The two plastic shells of a small forearm box meet at a seam that needs a seal and a bumper in one piece.

- Datum: the middle of the seam, x toward the rear. The outline has corners at (-32, ±27.5) and (35, ±24), rounded to 6 mm. Its front bows out to x = -38, its rear to x = 38, and its sides by 2 mm.
- The rims are 1.8 mm thick and face each other across a gap of 2.0 mm, which the screw posts fix.
- Both shells lean inward away from the seam.
- In the middle of the front, a slot 5.6 mm wide opens the lower rim, in a wall that leans by 15°. A cable's grommet drops into it, and only the band keeps it down. The grommet's centre lies 6.2 mm below the datum; its neck is 5 mm across and its heads are 8.5 mm.
- Nothing else lines the shells up with each other along the rim.
- The glove that carries the box weighs 135 g and falls from 1 m. The front gets most of the knocks.
- Sweat, splashes and disinfectant wipes. The box is opened for repairs, and the band is used again.
- 500 a year.

Sealing, centring and taking knocks all call for a soft ring that keeps its shape, so it is injection moulded in TPE.

A flange lies between the rims and reaches in across their whole 1.8 mm. It is 2.4 mm thick in a 2.0 mm gap, so the screws squeeze it by 0.4 mm, or 17%. Because the posts fix the gap, it cannot be crushed by a hard turn of the screwdriver.

At the grommet's slot the flange has no lower rim to press on, and beside the grommet's round head gaps of about 0.4 mm stay open under the lip. So a soft tongue hangs from the flange there and fills the slot down to the grommet's neck. It is 1.8 mm thick and leans with the wall. At the rim it is 5.8 mm wide in a slot of 5.6 mm, so each side is pressed by 0.1 mm. Its end is hollowed to 4.8 mm across and sits on the 5 mm neck; a flat end would leave a hole of 1.5 mm² on each side of the neck. The two points beside the hollow reach 3.8 mm below the rim. Under each of them 0.3 mm² stays open, and the grommet's heads reach 1.3 mm past that. The tongue is pushed in between these heads, which give way to it.

Above the grommet's head the tongue's root is joined to the lip. A groove between the two would need a steel edge less than 0.1 mm thick in the mould.

Outside, lips reach 1 mm over each shell and centre the two. There the band stands 1.2 mm proud of the outline. Round the front, from x = -24 forward, it is stouter: 2.2 mm proud, with lips of 1.6 mm. A fall of 1.3 J should meet rubber there before plastic, which a drop test has to confirm. The lower lip also keeps the grommet down: it ends 2.6 mm below the datum, and the grommet's head reaches up to 2.2 mm. A lip of 1 mm would miss it.

The outside tapers both ways from the middle, so the mould parts on that line and the band needs no slides. The tongue's lean adds an undercut of up to 3.8 × tan 15° = 1.0 mm, which soft TPE springs out of. It is held only by the closed shells, and comes off undamaged.

The model, in build123d:

```python
"""Rim band. A bumper round the seam; its flange is squeezed between the shells, and its lips centre them. A tongue fills the grommet's slot."""

from build123d import *

BOX_X = 77
WALL = 1.8
BASE_H = 11
LID_Z = 13
BOX_H = 27
LID = [(LID_Z, -32, 35, 27.5, 24, 6, 2, 3, 6), (20.5, -26.3, 33.2, 23.7, 21.6, 3.9, 1.5, 2, 4.8), (BOX_H, -17.5, 29.5, 17.5, 17, 0.8, 0.6, 0.6, 3)]
RIM_OUT, RIM_LIP, RIM_SQUEEZE = 1.2, 1, 0.4
BUMPER_END, BUMPER_OUT, BUMPER_LIP = -24, 2.2, 1.6  # the rim band is stouter round the front
BASE_DRAFT = 15
NECK_D, NECK_DOWN = 5, 5.38  # the grommet's neck, and how far its centre lies from the rim, down the leaning wall
TONGUE_W, TONGUE_L, TONGUE_SQUEEZE = (5.8, 5.4), 3.9, 0.1  # widths at the rim and at the end, 0.1 over the slot's on each side
TONGUE_ROOT = (6.4, 1.2, 0.6)  # width, length and thickness of what joins it to the lip, above the grommet's head


def box_plan(z, row, inset=0.0):
    """The box's outline: four bowed sides and round corners."""
    front, rear, half_front, half_rear, bow_front, bow_side, bow_rear, radius = row
    front, rear, half_front, half_rear = front + inset, rear - inset, half_front - inset, half_rear - inset
    with BuildSketch(Plane.XY.offset(z)) as plan:
        with BuildLine():
            ThreePointArc((front, half_front), (front - bow_front, 0), (front, -half_front))
            ThreePointArc((rear, -half_rear), (rear + bow_rear, 0), (rear, half_rear))
            for side in (-1, 1):
                ThreePointArc((front, side * half_front), ((front + rear) / 2, side * ((half_front + half_rear) / 2 + bow_side)), (rear, side * half_rear))
        make_face()
        fillet(plan.vertices(), max(radius - inset, 1))
    return plan.sketch


def seam_plan(z, inset=0.0):
    """The outline at the rim, at an even distance inside it."""
    arcs = box_plan(0, LID[0][1:]).edges()
    with BuildSketch(Plane.XY.offset(z)) as plan:
        with BuildLine():
            for arc in arcs:
                ThreePointArc(*[arc @ u + (arc.arc_center - arc @ u).normalized() * inset for u in (0, 0.5, 1)])
        make_face()
    return plan.sketch


flange, half, stout = (LID_Z - BASE_H + RIM_SQUEEZE) / 2, (LID_Z - BASE_H) / 2 + RIM_LIP, (LID_Z - BASE_H) / 2 + BUMPER_LIP
with BuildPart() as band:
    for way in (-1, 1):
        loft([seam_plan(0, -BUMPER_OUT), seam_plan(way * stout, 0.6 - BUMPER_OUT)])
    with BuildSketch(Plane.XZ):
        Polygon((BUMPER_END, 0), (BUMPER_END - 1, stout + 1), (-BOX_X, stout + 1), (-BOX_X, -stout - 1), (BUMPER_END - 1, -stout - 1), align=None)
    extrude(amount=BOX_X, both=True, mode=Mode.INTERSECT)
    for way in (-1, 1):
        loft([seam_plan(0, -RIM_OUT), seam_plan(way * half, 0.35 - RIM_OUT)])
    for way in (-1, 1):
        loft([seam_plan(way * flange, -0.02), seam_plan(way * stout, -0.1)], mode=Mode.SUBTRACT)
        loft([seam_plan(0, WALL + 0.1), seam_plan(way * flange, WALL)], mode=Mode.SUBTRACT)
    # Outside of the lower shell's front wall: the middle of its rim, Y up along the wall, Z into the box
    front_wall = Plane(Pos(LID[0][1] - LID[0][5], 0, (BASE_H - LID_Z) / 2) * Rot(0, -BASE_DRAFT, 0) * Plane.YZ.location)
    with BuildSketch(front_wall):  # tongue, hollowed to sit on the grommet's neck
        Polygon((-TONGUE_W[0] / 2, 0), (-TONGUE_W[1] / 2, -TONGUE_L), (TONGUE_W[1] / 2, -TONGUE_L), (TONGUE_W[0] / 2, 0), align=None)
        with Locations((0, -NECK_DOWN)):
            Circle(NECK_D / 2 - TONGUE_SQUEEZE, mode=Mode.SUBTRACT)
    extrude(amount=WALL)
    with BuildSketch(front_wall):  # its root
        Rectangle(TONGUE_ROOT[0], TONGUE_ROOT[1], align=(Align.CENTER, Align.MAX))
    extrude(amount=-TONGUE_ROOT[2])

result = band.part
```
